Two gearmotors drive a small sumo robot, and their axles must stay in line. This piece seats both and parks the battery's two plugs. Datum: x from the middle, y back from the face of the robot's front wall (not from the wedge ahead of it), z up from the top of its steel floor; mm.

- Motor cans: 12 round with flats 10 apart, x ±11.7 to ±25.5, axis y 58.5, z 8.5
- Floor holes of 5 at (±19.5, 58.5), floor 1.5 thick
- M2 screws pass down at (±19.5, 48.2) and (±19.5, 68.8); clamps above have pockets round them, 4.6 along x, 5 along y, 1.5 deep, from z 6.3
- Keep clear: hexagon post, 4.7, at (0, 71); M3 screw tip at (0, 46)
- Power plug 3.2 x 5.6 x 8, catch windows 5.9 up, foot at (-12.6, 43, 15), leaning 35 degrees rearward
- Balance plug 12.3 x 7.6 x 4, centre (8, 80.3), underside z 3, mouth rearward
- Both plugs released by hand
- Stall torque 0.12 N m a motor
- Floor ends at y 87
- 200 a year

Alignment decides the layout: both seats belong to one piece, so no screw joint lies between the axles. The leaning clip and the snap fingers' barbs would need slides in a mould, so it is printed in PA12 powder, which needs no supports.

The seats rise to z 6 and hold each can 3.5 mm above the floor, with at least 2.5 mm of wall beside it. Two pegs of 4.7 mm, 39 mm apart, locate the piece. Spigots of 4.4 mm round the screws place the clamps along the axle. Stall torque adds only 0.12 / 0.0206 = 6 N of pull to a screw.

A 1.2 mm floor joins the seats and runs back to y 85.8, cut away round the post and the screw tip. The power plug sits in a slit stirrup on a post. The balance plug has a seat, a stop and a 1.5 mm guard before its open contacts. Fingers 0.8 mm thick hold both; their barbs slope both ways, so a pull frees the plug.

The part in CadQuery (millimetres):

```python
"""Motor cradle. The seats of both motors on one floor, which also carries the clip and the dock of the pack's plugs."""

import cadquery as cq

CORNER_R = 1
M2_CLEAR = 2.4
PRINT_PLAY = 0.2
LEAD_IN = 0.3
PEG_HOLE, PEG_PLAY, PEG_L = 5, 0.3, 1.4  # two pegs locate the piece in the steel floor's holes
FINGER_T, FINGER_W, BARB = 0.8, 3, 0.35  # snap fingers round the pack's plugs
TAIL_W = 51  # width of the steel floor under the seats
POST_AF = 4.7
POST_X, POST_Y = 44, 5.8
REAR_POST_Y = 71
POSTS = [(-POST_X, POST_Y), (POST_X, POST_Y), (0, REAR_POST_Y)]
MOTOR_W, MOTOR_H = 12, 10
AXLE_Y, AXLE_Z = 58.5, 8.5
MOUNT_L, MOUNT_WALL, MOUNT_PLAY = 12, 2, 0.1
MOUNT_W = MOTOR_W + 2 * (MOUNT_PLAY + MOUNT_WALL)
MOUNT_X = (TAIL_W - MOUNT_L) / 2
CRADLE_H, CRADLE_FLOOR, CRADLE_FRONT = 6, 1.2, 42  # one cradle keeps both motors in line
CRADLE_PEGS = [(-MOUNT_X, AXLE_Y), (MOUNT_X, AXLE_Y)]
SPIGOT_D, SPIGOT_H = 4.4, 1.3  # round each screw; locates the clamp above
EAR_APART, EAR_R, EAR_TOP = 20.6, 3.9, 11
MOUNT_BOLTS = [(s * MOUNT_X, AXLE_Y + t * EAR_APART / 2) for s in (-1, 1) for t in (-1, 1)]
TRAY_SCREWS = [(-20, 14), (20, 14), (0, 46)]  # M3, from below; the floor is cut away round the last one's tip
POWER_PLUG_AT, POWER_PLUG_LEAN = (-12.6, 43, 15), 35
POWER_PLUG_SIZE = (3.2, 5.6, 8)
POWER_WINDOW_Z = 5.9
CLIP_L, CLIP_WALL, CLIP_SLIT = 5.5, 1, 2
CLIP_W = POWER_PLUG_SIZE[0] + PRINT_PLAY + 2 * FINGER_T
CLIP_POST_Y, CLIP_POST_W = 47.5, 3.4
BALANCE_PLUG_AT, BALANCE_PLUG_SIZE = (8, 80.3, 3), (12.3, 7.6, 4)
GUARD_T = 1.5
UP = (True, True, False)
FROM_EDGE = (True, False, False)


def peg():
    """Hangs from z = 0 into a hole of the base."""
    return (
        cq.Workplane("XY")
        .circle((PEG_HOLE - PEG_PLAY) / 2)
        .extrude(-PEG_L)
        .faces("<Z")
        .edges()
        .chamfer(LEAD_IN)
    )


def can_section(grow=0):
    """The motor's round section with its two flats."""
    return (
        cq.Sketch()
        .circle(MOTOR_W / 2 + grow)
        .rect(2 * MOTOR_W, MOTOR_H + 2 * min(grow, 0), mode="i")
    )


def mount():
    ears = cq.Workplane("XY").slot2D(EAR_APART + 2 * EAR_R, 2 * EAR_R, 90).extrude(CRADLE_H)
    return (
        cq.Workplane("XY")
        .box(MOUNT_L, MOUNT_W, CRADLE_H, centered=UP)
        .union(ears)
        .edges("|Z")
        .filter(lambda e: abs(abs(e.Center().x) - EAR_R) < 0.01 and abs(e.Center().y) < MOUNT_W / 2 + 0.01)
        .fillet(CORNER_R)
    )


def snap_fingers(wide, catch):
    """Two fingers that stand on z = 0 beside a plug; their barbs slope both ways, so that a hand pulls it out again."""
    inside, reach = (wide + PRINT_PLAY) / 2, BARB + PRINT_PLAY / 2
    return (
        cq.Workplane("XZ")
        .polyline([
            (inside, 0),
            (inside + FINGER_T, 0),
            (inside + FINGER_T, catch + 3 * reach),
            (inside, catch + 3 * reach),
            (inside - reach, catch + reach),
            (inside, catch),
        ])
        .close()
        .extrude(FINGER_W / 2, both=True)
        .mirror("YZ", union=True)
    )


def power_clip():
    """A stirrup round the lower end of the pack's plug, in that plug's frame; its leads go in through the slit."""
    wide, deep, _ = POWER_PLUG_SIZE
    slit = cq.Workplane("XY", origin=(0, PRINT_PLAY - deep / 2, 0)).box(CLIP_SLIT, 2 * deep, 2 * CLIP_L)
    return (
        cq.Workplane("XY", origin=(0, 0, -CLIP_WALL))
        .box(CLIP_W, deep + 2 * (PRINT_PLAY + CLIP_WALL), CLIP_L + CLIP_WALL, centered=UP)
        .cut(cq.Workplane("XY").box(CLIP_W, deep + 2 * PRINT_PLAY, CLIP_L, centered=UP))
        .faces(">Z")
        .edges("|X")
        .filter(lambda e: abs(e.Center().y) < deep / 2 + CLIP_WALL)
        .chamfer(LEAD_IN)
        .cut(slit)
        .union(snap_fingers(wide, POWER_WINDOW_Z))
    )


def balance_dock():
    """A seat, a guard before the plug's mouth, a stop behind it and two snap fingers; origin under the plug's middle."""
    wide, long, high = BALANCE_PLUG_SIZE
    seat = BALANCE_PLUG_AT[2]
    guard_y = (long + GUARD_T) / 2 + PRINT_PLAY
    guard = cq.Workplane("XY", origin=(0, guard_y, 0)).box(
        wide + PRINT_PLAY + 2 * FINGER_T, GUARD_T, seat + high, centered=UP
    )
    stop = cq.Workplane("XY", origin=(0, -guard_y, 0)).box(wide - 2, GUARD_T, seat + high / 4, centered=UP)
    return (
        cq.Workplane("XY", origin=(0, 0, CRADLE_FLOOR))
        .box(wide - 2, long + 2 * PRINT_PLAY, seat - CRADLE_FLOOR, centered=UP)
        .union(guard)
        .union(stop)
        .union(snap_fingers(wide, seat + high).translate((0, FINGER_W / 2, 0)))
    )


seat = (
    cq.Workplane("YZ", origin=(0, AXLE_Y, AXLE_Z))
    .placeSketch(can_section(MOUNT_PLAY))
    .extrude(TAIL_W, both=True)
)
stub, clip, dock = peg(), power_clip(), balance_dock()
floor_end = BALANCE_PLUG_AT[1] + BALANCE_PLUG_SIZE[1] / 2 + PRINT_PLAY + GUARD_T

spigots = (
    cq.Workplane("XY", origin=(0, 0, CRADLE_H))
    .pushPoints(MOUNT_BOLTS)
    .circle(SPIGOT_D / 2)
    .extrude(SPIGOT_H)
    .faces(">Z")
    .edges()
    .chamfer(LEAD_IN)
)
bolt_holes = cq.Workplane("XY").pushPoints(MOUNT_BOLTS).circle(M2_CLEAR / 2).extrude(EAR_TOP)
cradle = (
    mount()
    .translate((MOUNT_X, AXLE_Y, 0))
    .mirror("YZ", union=True)
    .cut(seat)
    .union(spigots)
    .cut(bolt_holes)
)

floor_holes = (
    cq.Workplane("XY")
    .pushPoints([POSTS[-1], TRAY_SCREWS[-1]])
    .circle(POST_AF / 2 + 0.7)
    .extrude(CRADLE_FLOOR)
)
floor = (
    cq.Workplane("XY", origin=(0, CRADLE_FRONT, 0))
    .box(2 * (MOUNT_X - EAR_R + CORNER_R), floor_end - CRADLE_FRONT, CRADLE_FLOOR, centered=FROM_EDGE)
    .edges("|Z")
    .fillet(CORNER_R)
    .cut(floor_holes)
)
cradle = cradle.union(floor)
for x, y in CRADLE_PEGS:
    cradle = cradle.union(stub.translate((x, y, 0)))

clip_post = cq.Workplane("XY", origin=(POWER_PLUG_AT[0], CLIP_POST_Y, 0)).box(
    CLIP_W, CLIP_POST_W, POWER_PLUG_AT[2] + 1, centered=UP
)
plug_room = (
    cq.Workplane("XY")
    .box(2 * POWER_PLUG_SIZE[0], POWER_PLUG_SIZE[1] + 2 * PRINT_PLAY, 2 * CLIP_L)
    .rotate((0, 0, 0), (1, 0, 0), -POWER_PLUG_LEAN)
    .translate(POWER_PLUG_AT)
)
cradle = (
    cradle.union(clip_post)
    .cut(plug_room)
    .union(clip.rotate((0, 0, 0), (1, 0, 0), -POWER_PLUG_LEAN).translate(POWER_PLUG_AT))
    .union(dock.translate((BALANCE_PLUG_AT[0], BALANCE_PLUG_AT[1], 0)))
)

result = cradle
```
